The terminal box sits on a motor's case, where its cables end. Datum: centre of its seat on the case; x right, seen from the shaft end, y rearward.

- Case: M4 threads 45 (x) by 36 (y); lead openings 16 x 10 at (-12.5, 13) lengthwise and (9, 17) crosswise; M4 earth thread at (8, -12.5).
- Front, right: M16 x 1.5 gland, 8 mm thread.
- Front, left: receptacle, flange 24.2 square, M3 18.3 apart, 8 long through a 1.8 flange and 0.8 gasket, barrel 14.3.
- Inside: terminal block 29 x 16 x 20.5 at (12.5, 1), two M3 10 apart in x; signal socket, one M3 at (-22, 1.5).
- Flat lid above. Both joints use 1.5 mm gaskets squeezed to 1.2.

Part the 400 V from the signals. IP65, 117 °C, knocks. Room: 91 wide, 44 rearward, 52 high with lid. 400 yearly.

At 400 a year a casting die is hard to repay, so the box is milled from a 6061-T6 block, 65 square.

The room is 57 by 51 and lies 1.5 toward the rear. That makes the front wall 8.5 thick: enough for the gland's 8 mm thread, and for blind M3 holes that do not leak. The other walls are 4 and 5.5.

A wall 2 thick, left standing at x = -4.5, rises to the lid and parts receptacle and gland sides. It is one piece with the box, so it is earthed with it.

A pad under the floor and a lip round the room each stand 1.2 proud. They meet case and lid metal to metal and stop both gaskets at 20% squeeze.

Room corners of 10 mm radius leave about 3 mm of metal round the lid's threads. At the front left there is less: the receptacle's upper thread crosses the lid's with 0.85 mm between them, so both holes must be drilled true to place.

The model, in build123d:

```python
"""Terminal box. z = 0 is the face that presses the base gasket, 1.2 above the seat on the case; the pad reaches down to that seat."""

from build123d import *

BREAK = 0.5
PITCH = {3: 0.5, 4: 0.7, 5: 0.8, 6: 1, 10: 0.75, 16: 1.5}
CLEAR = {3: 3.4, 4: 4.5, 5: 5.5}
BOX_W = 65
BOX_H = 34.5
BOX_CORNER_R = 3
LID_SCREW_PITCH = 56
LID_THREAD_L = 6
GASKET_GAP = 1.2
BOX_PAD_W = 58
BOX_LIP_W = 1
BOX_ROOM_W, BOX_ROOM_L, BOX_ROOM_R, BOX_ROOM_Y, BOX_FLOOR = 57, 51, 10, 1.5, 5
BOX_SCREW_PITCH = (45, 36)
PARTITION_X, PARTITION_T, PARTITION_R = -4.5, 2, 7.5
SLOT_L, SLOT_W, SIGNAL_SLOT, POWER_SLOT = 16, 10, (-12.5, 13, 90), (9, 17, 0)  # x, y and angle
LEAD_SLOTS = [SIGNAL_SLOT, POWER_SLOT]
ENTRY_X = 15
ENTRY_H = 21
GLAND_THREAD_D = 16
ENTRY_DEPTH, RECEPTACLE_THREAD_L = 12, 6.2  # the receptacle's screws end in the wall
RECEPTACLE_PITCH = 18.3
RECEPTACLE_HOLE_D = 15
TERMINAL_X = 12.5
TERMINAL_Y = 1
TERMINAL_PITCH = 10
TERMINAL_SCREWS = [(TERMINAL_X + k * TERMINAL_PITCH / 2, TERMINAL_Y) for k in (-1, 1)]
EARTH_SCREW = (8, -12.5)
SOCKET_X = -22
SOCKET_Y = -2
SOCKET_EAR = 7
SOCKET_SCREW = (SOCKET_X, SOCKET_Y + SOCKET_EAR / 2)
DOWN = (Align.CENTER, Align.CENTER, Align.MAX)
CUT = Mode.SUBTRACT


def drill_depth(d, thread_l):
    return thread_l + 2 * PITCH[d]


def tapped(d, thread_l):
    """A blind tapped hole down from each current location."""
    Cylinder(d / 2, thread_l, align=DOWN, mode=CUT)
    Cylinder((d - PITCH[d]) / 2, drill_depth(d, thread_l), align=DOWN, mode=CUT)


def box_front(x):
    return Plane((x, -BOX_W / 2, ENTRY_H), x_dir=(1, 0, 0), z_dir=(0, -1, 0))


def box_room(grow=0):
    """Width, length and corner radius of the room, or of an outline that much outside it."""
    return BOX_ROOM_W + 2 * grow, BOX_ROOM_L + 2 * grow, BOX_ROOM_R + grow


def box_pad(grow=0):
    return BOX_PAD_W + 2 * grow, BOX_PAD_W + 2 * grow, BOX_CORNER_R + grow


with BuildPart() as box:
    with BuildSketch():
        RectangleRounded(BOX_W, BOX_W, BOX_CORNER_R)
    extrude(amount=BOX_H)
    with BuildSketch():
        RectangleRounded(*box_pad())
    extrude(amount=-GASKET_GAP)
    with BuildSketch(Plane((0, BOX_ROOM_Y, BOX_H))):
        RectangleRounded(*box_room(BOX_LIP_W))
    extrude(amount=GASKET_GAP)
    with BuildSketch(Plane((0, BOX_ROOM_Y, BOX_FLOOR))) as rooms:
        RectangleRounded(*box_room())
        with Locations((PARTITION_X, 0)):
            Rectangle(PARTITION_T, BOX_W, mode=CUT)
        fillet(rooms.vertices().filter_by_position(Axis.X, PARTITION_X - PARTITION_T, PARTITION_X + PARTITION_T), PARTITION_R)
    extrude(amount=BOX_H, mode=CUT)
    with BuildSketch(Plane.XY.offset(-GASKET_GAP)):
        with Locations(*[Pos(x, y) * Rot(0, 0, angle) for x, y, angle in LEAD_SLOTS]):
            SlotOverall(SLOT_L, SLOT_W)
        with GridLocations(*BOX_SCREW_PITCH, 2, 2):
            Circle(CLEAR[4] / 2)
        with Locations(EARTH_SCREW):
            Circle(CLEAR[4] / 2)
        with Locations(*TERMINAL_SCREWS, SOCKET_SCREW):
            Circle(3 / 2)
    extrude(amount=GASKET_GAP + BOX_FLOOR, mode=CUT)
    with Locations((0, 0, BOX_H)):
        with GridLocations(LID_SCREW_PITCH, LID_SCREW_PITCH, 2, 2):
            tapped(3, LID_THREAD_L)
    with BuildSketch(box_front(0)):
        with Locations((ENTRY_X, 0)):
            Circle(GLAND_THREAD_D / 2)
        with Locations((-ENTRY_X, 0)):
            Circle(RECEPTACLE_HOLE_D / 2)
    extrude(amount=-ENTRY_DEPTH, mode=CUT)
    with Locations(box_front(-ENTRY_X)):
        with GridLocations(RECEPTACLE_PITCH, RECEPTACLE_PITCH, 2, 2):
            tapped(3, RECEPTACLE_THREAD_L)
    chamfer(box.edges().group_by(Axis.Y)[0].filter_by(GeomType.CIRCLE).filter_by(lambda edge: abs(2 * edge.radius - RECEPTACLE_HOLE_D) < 1e-3), BREAK)

result = box.part
```
